- Body of the oil damper in an artificial knee.
- Datum: lower pivot; z along the rod, y forward, x across.
- Piston: 24 mm, stroke 30.3 mm. A rod gland with M26 x 1 thread closes the top at z = 110.
- An end cap enters from z = 12: 25 mm to z = 22, then 24 mm to z = 28. A 5 mm cross pin holds it at z = 18.
- Two 8 mm rotary valves enter from z = 32 at (±10.5, 17.5), with ports at z = 48 and 92. Their motor plate lies under z = 32.
- A 12 mm reservoir piston works over the right valve, above z = 61, at 2 bar.
- Two 6 mm ball checks lie at (0, 19.2).
- Pressure 100 bar, 150 at worst; oil to 80 °C.
- 49 mm between the frame's walls.
- 4,000 a year.

All the main bores run parallel, so the body is a length of extruded 6061 profile, bored from its ends. At 4,000 a year the profile's die saves milling the outside. The block is 36 x 42.5 mm with sloped corners.

Below z = 32 it is turned down to 30 mm, so that the motor plate fits round it. That leaves 3 mm of wall round the 24 mm bore there: 15 MPa x 12 / 3 = 60 MPa. The valve bores stay 4.4 mm from the main bore. The reservoir's outer wall is only 1 mm, which is enough at 2 bar.

Drillings of 3 mm join bores and ports, and four of them are closed by pressed balls. An M4 hole at the back serves for filling.

The bore is honed and hard anodised against wear. Seals enter over 20° ramps, and a 0.4 mm undercut keeps them off the upper ports' edges. Pockets at the valves' mouths limit each to a quarter turn.

CAD program (CadQuery, mm):

```python
"""Cylinder."""

import math
import cadquery as cq

BORE = 24
BLOCK_Z, BARREL_Z, BARREL_D = (32, 110), 12, 30
BLOCK_HALF = [(6, -17, 3), (14, -12.5, 3), (18, -5, 3), (18, 20.5, 3), (14, 25.5, 1)]
CAP_BORE = 25
CAP_STEP = 22
CAP_PIN = (5, 30)
CAP_PIN_Z = 18
SEAL_RAMP, PORT_RELIEF = 20, 0.4  # seals go in over ramps, and pass the upper ports in an undercut
END_THREAD, GLAND_THREAD_DEPTH = (26, 1), 9
VALVE_AT, VALVE_D, VALVE_COLLAR = (10.5, 17.5), 8, 10  # flexion at +x, extension at -x
VALVE_MOUTH = 8.8
STOP_AT, STOP_LUG, STOP_POCKET = 4, 4.8, 5.1  # a round lug on each collar runs in a quadrant pocket; the motors find their zero on its ends
CHECK_Y = 19.2
CHECK_BORE = 7
CHECK_SEAT = 5
CHECK_DEPTH = 23
PORT_D, LOWER_PORT, CROSS_PORT, UPPER_PORT = 3, 48, 58, 92
RESERVOIR_AT = (11, 17.5)
RESERVOIR_D = 12
RESERVOIR_FLOOR = 61
CIRCLIP_GROOVE, CIRCLIP_SLOT, CIRCLIP_EDGE = 12.5, 1.1, 1.2  # DIN 472 12 x 1, over the reservoir's cap
PLATE_SCREW = (14.8, 10.3)
CHECK_PLUG = 8


def way(degrees):
    return cq.Vector(math.cos(math.radians(degrees)), math.sin(math.radians(degrees)))


def both_sides(half):
    return [*half, *((-p[0], *p[1:]) for p in reversed(half))]


def turned(profile):
    """A profile of (radius, z) revolved about z."""
    return cq.Workplane("XZ").polyline(profile).close().revolve(360, (0, 0, 0), (0, 1, 0))


def drilling(at, along, d, depth, thread=0, thread_depth=0, point=118):
    """A drilled hole with its point; a thread is drawn at its major diameter."""
    mouth = [(thread / 2, 0), (thread / 2, thread_depth), (d / 2, thread_depth)] if thread else [(d / 2, 0)]
    hole = turned([(0, 0), *mouth, (d / 2, depth), (0, depth + d / 2 / math.tan(math.radians(point / 2)))])
    return cq.Workplane(obj=hole.val().moved(cq.Location(cq.Plane(at, normal=along))))


def groove(r, root, z0, z1):
    """The four corners of a groove in a turned profile."""
    return [(r, z0), (root, z0), (root, z1), (r, z1)]


def ramp(step):
    """The length of a lead-in over which a seal climbs a step."""
    return step / math.tan(math.radians(SEAL_RAMP))


SPOOLS = {"Flexion": (VALVE_AT[0], LOWER_PORT), "Extension": (-VALVE_AT[0], UPPER_PORT)}
BLOCK_BACK, BLOCK_FRONT, BLOCK_SIDE = BLOCK_HALF[0][1], BLOCK_HALF[-1][1], BLOCK_HALF[2][0]
GALLERIES = [*(((x, BLOCK_FRONT, port), (0, -1, 0), BLOCK_FRONT - 4.5) for x, port in SPOOLS.values()),
             ((0, BLOCK_FRONT, LOWER_PORT), (0, -1, 0), BLOCK_FRONT - BORE / 2 + 1),
             ((-BLOCK_SIDE, VALVE_AT[1], CROSS_PORT), (1, 0, 0), BLOCK_SIDE + VALVE_AT[0])]


def working_bore():
    """The honed bore from the end cap's seat up to the gland's thread, with its two ramps and the undercut at the upper ports."""
    r, core, wide = BORE / 2, (END_THREAD[0] - END_THREAD[1]) / 2, PORT_D / 2 + 0.2
    mouth = BLOCK_Z[1] - GLAND_THREAD_DEPTH - 1.6
    undercut = [(r, UPPER_PORT - wide - ramp(PORT_RELIEF)), (r + PORT_RELIEF, UPPER_PORT - wide), (r + PORT_RELIEF, UPPER_PORT + wide), (r, UPPER_PORT + wide + ramp(PORT_RELIEF))]
    return [(CAP_BORE / 2, BARREL_Z), (CAP_BORE / 2, CAP_STEP), (r, CAP_STEP + ramp(CAP_BORE / 2 - r)), *undercut, (r, mouth - ramp(core - r)), (core, mouth), (core, BLOCK_Z[1])]


def stop_pocket(side, depth):
    """A collar's recess, and what its lug sweeps between outward and forward."""
    first, play = 45 - 45 * side, math.degrees((STOP_POCKET - STOP_LUG) / 2 / STOP_AT)
    a, middle, b = first + play, first + 45, first + 90 - play
    half = STOP_POCKET / 2
    inner, outer = STOP_AT - half, STOP_AT + half
    start = way(a) * outer
    return (
        cq.Workplane("XY")
        .circle(VALVE_COLLAR / 2)
        .extrude(depth)
        .moveTo(start.x, start.y)
        .threePointArc(way(middle) * outer, way(b) * outer)
        .threePointArc(way(b) * STOP_AT + way(b + 90) * half, way(b) * inner)
        .threePointArc(way(middle) * inner, way(a) * inner)
        .threePointArc(way(a) * STOP_AT + way(a - 90) * half, start)
        .close()
        .extrude(depth)
        .edges("|Z")
        .filter(lambda e: abs(math.hypot(e.Center().x, e.Center().y) - VALVE_COLLAR / 2) < 1e-3 and abs(e.Center().y) > 1)
        .fillet(1.5)
        .translate((side * VALVE_AT[0], VALVE_AT[1], BLOCK_Z[0]))
    )


def valve_depth(port):
    """The flexion valve's bore runs on into the reservoir."""
    return max(port + 5, RESERVOIR_FLOOR + 1) - BLOCK_Z[0]


low, high = BLOCK_Z
part = (
    cq.Workplane("XY", origin=(0, 0, low))
    .polyline([p[:2] for p in both_sides(BLOCK_HALF)])
    .close()
    .extrude(high - low)
)
for x, y, radius in BLOCK_HALF:
    part = (
        part.edges("|Z")
        .filter(lambda e: abs(abs(e.Center().x) - x) < 1e-3 and abs(e.Center().y - y) < 1e-3)
        .fillet(radius)
    )
part = part.union(cq.Workplane("XY", origin=(0, 0, BARREL_Z)).circle(BARREL_D / 2).extrude(low - BARREL_Z))

part = part.cut(turned([(0, BARREL_Z), *working_bore(), (0, high)]))
part = part.cut(cq.Workplane("XY", origin=(0, 0, high)).circle(END_THREAD[0] / 2).extrude(-GLAND_THREAD_DEPTH))
part = part.cut(cq.Workplane("YZ", origin=(0, 0, CAP_PIN_Z)).circle(CAP_PIN[0] / 2).extrude(20, both=True))

r, deep = RESERVOIR_D / 2, high - RESERVOIR_FLOOR
slot = groove(r, CIRCLIP_GROOVE / 2, deep - CIRCLIP_EDGE - CIRCLIP_SLOT, deep - CIRCLIP_EDGE)
reservoir = turned([(0, 0), (r, 0), *slot, (r, deep - 0.4), (r + 0.25, deep), (0, deep)])
part = part.cut(reservoir.translate((*RESERVOIR_AT, RESERVOIR_FLOOR)))

for x, port in SPOOLS.values():
    part = part.cut(drilling((x, VALVE_AT[1], low), (0, 0, 1), VALVE_D - 0.2, valve_depth(port) + 1, VALVE_D, valve_depth(port), 140))
    valve_mouth = turned([(0, 2), (VALVE_MOUTH / 2, 2), (VALVE_D / 2, 2.7), (0, 2.7)])
    part = part.cut(valve_mouth.translate((x, VALVE_AT[1], low)))
    part = part.cut(stop_pocket(math.copysign(1, x), 2))
    part = part.cut(drilling((math.copysign(PLATE_SCREW[0], x), PLATE_SCREW[1], low), (0, 0, 1), 2.5, 7, 3, 6))

part = part.cut(cq.Workplane("XY", origin=(0, CHECK_Y, low)).circle(CHECK_SEAT / 2).extrude(high - low))
for mouth, along in ((high, -1), (low, 1)):
    part = part.cut(drilling((0, CHECK_Y, mouth), (0, 0, along), CHECK_BORE, CHECK_DEPTH, 8, CHECK_PLUG + 2, 180))
for at, along, depth in GALLERIES:
    part = part.cut(drilling(at, along, PORT_D, depth))
part = part.cut(drilling((0, BLOCK_BACK, UPPER_PORT), (0, 1, 0), 3.3, CHECK_Y - 2 - BLOCK_BACK, 4, 8))  # filling port, drilled on to the upper check

result = part
```
